- End piece of an artificial finger. It holds the small pulley on which the finger's pull cord turns back.
- Datum: the last joint; x to the tip, y across, z out of the finger's back.
- The fingertip ends in a flat face at x = 15.5, 13.5 wide, z -7.5 to 7.
- Behind that face are two channels, 3.7 wide at y = ±2.4, open to the back, with floors at z = 3.05. A 1.5 mm cross pin passes them at x = 13.7, z = 5. The joint's rubber ligaments lie in the same channels and reach up to x = 11.5.
- Pulley: rim 6.4 x 2, hub 4 x 6, on a 2 x 12 pin along z at x = 17.7, which its knurled end holds in its hole. The pulley's middle is at z = -0.3. Its rim reaches back to x = 14.5, into a recess in the fingertip's flat face: 8.5 wide, z -1.55 to 0.95, back to x = 14.25. Below it, two slots of the same depth, 3.7 wide at y = ±2.4, run on down to z = -7.5. The cord's two strands come out through this recess.
- The cord is endless here, so it must be laid round the pulley before the piece goes on.
- Load: two strands of up to 100 N, pulling toward the joint.
- A stretchy glove covers it; the finger must end by x = 24.
- 100 a year.

The two strands pull with up to 200 N toward the joint. I let that pull press the cap against the fingertip's flat face, so the fastening only has to keep it in place.

The pulley's pocket opens at that face. The cord goes round the pulley first, and then the cap slides on. The pocket gives 0.25 mm round rim and hub. Above and below the hub, the pulley's pin has about 5.5 mm of bearing length in all: 200 / (2 x 5.5) = 18 MPa at the peak, which PA12 stands for a short time.

Two tongues, 3.2 wide and 3.4 high, slide into the fingertip's channels and take the cross pin. Outside, the cap ends at x = 22 with 5.5 mm corners, so the glove slips over it. Laser sintering forms the stepped pocket and the tongues in one piece without tooling; both pin holes are drilled to size.

The part in build123d (millimetres):

```python
"""Tip cap. The tendon is laid round its pulley before it goes on, and then draws it against the seam."""

from build123d import *

UP_Y = Rot(-90, 0, 0)
PRINT_PLAY = 0.25
BONE_W, BONE_BACK, BONE_PAD, BONE_EDGE = 13.5, 7, -7.5, 2.5
CAM_R = 6.5
AXLE_D = 2
BIG_AXLE_D = 3
SMALL_PIN_D = 1.5
RUNNERS = {"Joint pulley": (AXLE_D, 6), "Knuckle pulley": (BIG_AXLE_D, 8), "Guide roller": (AXLE_D, 7), "End roller": (AXLE_D, 6)}  # bore, outside
RUNNER_Y = 2.4
POCKET_W = 3.7
PHALANGES = {"Short phalanx": 22.5, "Phalanx": 27, "Long phalanx": 32}
ROOT_ROLLER, ROLLER_Z, SHORT_PULLEY_X = 13.15, -4.1, 5.75
WHEELS = {  # each bone's bearings, with their x and z
    "Finger root": [("End roller", -ROOT_ROLLER, ROLLER_Z), ("Knuckle pulley", -CAM_R, 0)],
    "Short phalanx": [("Joint pulley", SHORT_PULLEY_X, 0), ("Guide roller", PHALANGES["Short phalanx"] / 2, -4.8),
                      ("Joint pulley", PHALANGES["Short phalanx"] - SHORT_PULLEY_X, 0)],
    "Phalanx": [("Knuckle pulley", CAM_R, 0), ("Guide roller", 14, -3.9), ("Joint pulley", PHALANGES["Phalanx"] - CAM_R, 0)],
    "Long phalanx": [("Knuckle pulley", CAM_R, 0), ("Guide roller", 16.5, -1.5), ("Joint pulley", PHALANGES["Long phalanx"] - CAM_R, 0)],
    "Fingertip": [("Joint pulley", CAM_R, 0), ("End roller", 12.3, -3.6)]}
TIP_L, TIP_ROUND, TIP_SEAM, SEAM_EDGE, TIP_TONGUE, TIP_PIN_X = 22, 5.5, 15.5, 0.3, 11.8, 13.7  # two tongues and a pin hold the cap
TIP_PULLEY_X = 17.7
TIP_PULLEY_D = 6.4
TIP_PULLEY_W = 2
TIP_HUB_D = 4
TIP_HUB_L = 6
LIGAMENT_Z = 5
LIGAMENT_FLOOR = 3.05
TENDON_D = 0.6
PITCH_R = {name: (d + TENDON_D) / 2 for name, (_, d) in RUNNERS.items()}
TENDON_Z, TIP_TENDON_Z = (z + PITCH_R["End roller"] for z in (ROLLER_Z, WHEELS["Fingertip"][-1][-1]))


def block(x, y, z):
    """The box between three pairs of limits."""
    return Solid.make_box(*(abs(b - a) for a, b in (x, y, z)), Plane((min(x), min(y), min(z))))


def tip_blank(keep):
    """The fingertip's shape on one side of the cap's seam."""
    with BuildPart() as part:
        add(block((-1, TIP_L), (-BONE_W / 2, BONE_W / 2), (BONE_PAD, BONE_BACK)))
        fillet(part.edges().filter_by(Axis.Z).group_by(Axis.X)[-1], TIP_ROUND)
        fillet([e for e in part.edges().filter_by(Plane.XY) if e.center().X > 0], BONE_EDGE)
        split(bisect_by=Plane.YZ.offset(TIP_SEAM), keep=keep)
        chamfer(part.faces().sort_by_distance((TIP_SEAM, 0, 0))[0].edges(), SEAM_EDGE)
    return part.part


half = POCKET_W / 2 - PRINT_PLAY
with BuildPart() as part:
    add(tip_blank(Keep.TOP))
    for d, width in ((TIP_PULLEY_D, TIP_PULLEY_W), (TIP_HUB_D, TIP_HUB_L)):
        with BuildSketch(Plane.XY.offset(TIP_TENDON_Z)):
            SlotCenterPoint((TIP_SEAM, 0), (TIP_PULLEY_X, 0), d + 2 * PRINT_PLAY)
        extrude(amount=width / 2 + PRINT_PLAY, both=True, mode=Mode.SUBTRACT)
    for y in (RUNNER_Y, -RUNNER_Y):
        add(block((TIP_TONGUE, TIP_SEAM), (y - half, y + half), (LIGAMENT_FLOOR + PRINT_PLAY, BONE_BACK - SEAM_EDGE)))
    with Locations(Pos(TIP_PIN_X, 0, LIGAMENT_Z) * UP_Y):
        Hole(SMALL_PIN_D / 2)
    with Locations((TIP_PULLEY_X, 0, 0)):
        Hole(AXLE_D / 2)

result = part.part
```
